- Carries a drone's two radars on a round crossbar. One looks ahead, the other straight down.
- Datum: the middle of the bar's axis; x along the bar, y ahead, z up. The bar is 16 mm across and lies against the part's back.
- Two clamps behind the bar pull on M3 screws at x ±47, z ±24.
- Forward radar: 95 g, flange 82 × 76 mm, upright, M3 through holes at x ±36, z −28 and +38.
- Height radar: 50 g, 62 × 40 mm, hangs from a level face at z = −40, with M3 threads at x ±37, y = 35.
- 5 g jolts; spray, mud and washing.
- 500 a year.

Two radars at right angles need two faces at right angles, and one bend makes both from a single sheet. I use 5052, 2 mm thick, laser-cut and anodised.

The wall is 106 mm wide and 86 mm high. Its width follows from the clamp screws at x ±47, which keep 6 mm to the edge. All eight of its holes are 3.4 mm for M3.

The flange runs forward at the bottom, under the forward radar, with 5 mm between them. It is 36 mm deep and narrows to 88 mm, with two 3.4 mm holes for the height radar. Those screws go in from above, so that radar is fitted first.

The weight sits ahead of the bar: the radars' 95 g at about 25 mm and 50 g at 35 mm, and the bracket's own 65 g at about 14 mm. That makes 0.05 N m, or 0.25 N m at 5 g, which the clamps must hold to keep the aim.

The part in build123d (millimetres):

```python
"""Radar bracket. The origin is on the wall's back, at the height of the flange's underside and midway along the part.
The bar's axis runs at y = -8, z = 40. BAR_Z and RADAR_Z are heights above the ground."""

import functools
import math
from build123d import *

CORNERS = [(-1, -1), (1, -1), (-1, 1), (1, 1)]  # the signs of four places about a middle
BAR_Z = 247
SHEET_T, BEND_R = 2, 2
RADAR_PLATE, RADAR_Z, RADAR_SCREWS, SADDLE_X, SADDLE_SCREWS = (106, 86), 252, (36, 33), 47, 24
ALTIMETER_SCREW_X = 37
ALONG_X, ALONG_Y, ALONG_Z = Vector(1, 0, 0), Vector(0, 1, 0), Vector(0, 0, 1)
CUT = Mode.SUBTRACT


def tan(degrees):
    return math.tan(math.radians(degrees))


def both_sides(half):
    """The corners of a symmetric outline, from those of its +x half."""
    return [*half, *((-x, *rest) for x, *rest in reversed(half))]


def oblong(x0, x1, y0, y1, radius=0):
    return [(x0, y0, radius), (x1, y0, radius), (x1, y1, radius), (x0, y1, radius)]


def four(x, y):
    return [(sx * x, sy * y) for sx, sy in CORNERS]


def outline(corners, inset=0.0, plane=Plane.XY):
    """A face through corners (x, y) or (x, y, radius), drawn inset all round."""
    points = [Vector(*c[:2]) for c in corners]
    sense = math.copysign(1, sum(a.cross(b).Z for a, b in zip(points, points[1:] + points[:1])))
    marks = []
    for k, corner in enumerate(corners):
        come, go = (points[k] - points[k - 1]).normalized(), (points[(k + 1) % len(points)] - points[k]).normalized()
        turn = math.atan2(come.cross(go).Z, come.dot(go))
        inward = ALONG_Z.cross(come + go).normalized() * sense
        tip, convex = points[k] + inward * inset / math.cos(turn / 2), math.copysign(1, turn * sense)
        radius = max(corner[2] - convex * inset, 0.3) if corner[2:] and corner[2] else 0
        back = radius * abs(math.tan(turn / 2))
        marks.append((tip - come * back, tip + inward * convex * radius * (1 / math.cos(turn / 2) - 1), tip + go * back))
    edges = []
    for (start, middle, end), following in zip(marks, marks[1:] + marks[:1]):
        if start != end:
            edges.append(Edge.make_three_point_arc(start, middle, end))
        edges.append(Edge.make_line(end, following[0]))
    return Face(Wire(edges)).moved(plane.location)


def prism(corners, z0, z1, draft=0.0, inset=0.0, plane=Plane.XY):
    """The outline drawn out from z0 to z1; with draft it narrows on the way."""
    first = outline(corners, inset, plane.offset(z0))
    if not draft:
        return Solid.extrude(first, plane.z_dir * (z1 - z0))
    return Solid.make_loft([first.outer_wire(), outline(corners, inset + abs(z1 - z0) * tan(draft), plane.offset(z1)).outer_wire()], ruled=True)


def rod(at, way, d, length, draft=0.0):
    """A round boss, pin or hole that starts at a point; with draft it narrows on the way."""
    plane = Plane(Vector(at), z_dir=Vector(way))
    return Solid.make_cone(d / 2, d / 2 - length * tan(draft), length, plane) if draft else Solid.make_cylinder(d / 2, length, plane)


def through(at, way, d, length):
    """A hole that reaches equally far to both sides of a point."""
    return rod(Vector(at) - Vector(way).normalized() * length / 2, way, d, length)


piece = functools.cache


def angle_piece(wall, flange, way):
    """A bent sheet: the wall stands on XZ and is SHEET_T thick toward +y, the flange lies on XY and runs toward +y.
    way is +1 if the wall rises from the flange, -1 if it hangs. Both outlines start where the bend ends."""
    reach, (x0, x1) = BEND_R + SHEET_T, sorted(c[0] for c in flange if c[1] == BEND_R + SHEET_T)
    bend = Solid.revolve(outline(oblong(x0, x1, 0, way * SHEET_T), plane=Plane.XZ.offset(-reach)), -way * 90, Axis((0, reach, way * reach), ALONG_X))
    return [prism(wall, 0, -SHEET_T, plane=Plane.XZ), prism(flange, 0, way * SHEET_T), bend]


BENT = BEND_R + SHEET_T
RADAR_BOTTOM = RADAR_Z - RADAR_PLATE[1] / 2 - 2
RADAR_WALL = both_sides([(RADAR_PLATE[0] / 2, BENT, 0), (RADAR_PLATE[0] / 2, RADAR_PLATE[1], 7)])
RADAR_FLANGE = both_sides([(RADAR_PLATE[0] / 2, BENT, 0), (RADAR_PLATE[0] / 2, 16, 4), (44, 18, 2), (44, 36, 5)])
RADAR_HOLES = [*((x, RADAR_Z - RADAR_BOTTOM + z) for x, z in four(*RADAR_SCREWS)),
               *((x, BAR_Z - RADAR_BOTTOM + z) for x, z in four(SADDLE_X, SADDLE_SCREWS))]
ALTIMETER_Y = 27


@piece
def make_radar_bracket():
    with BuildPart() as bracket:
        add(angle_piece(RADAR_WALL, RADAR_FLANGE, 1))
        add([through((x, 0, z), ALONG_Y, 3.4, 6) for x, z in RADAR_HOLES], mode=CUT)
        add([through((side * ALTIMETER_SCREW_X, ALTIMETER_Y, 0), ALONG_Z, 3.4, 6) for side in (-1, 1)], mode=CUT)
    return bracket.part


result = make_radar_bracket()
```
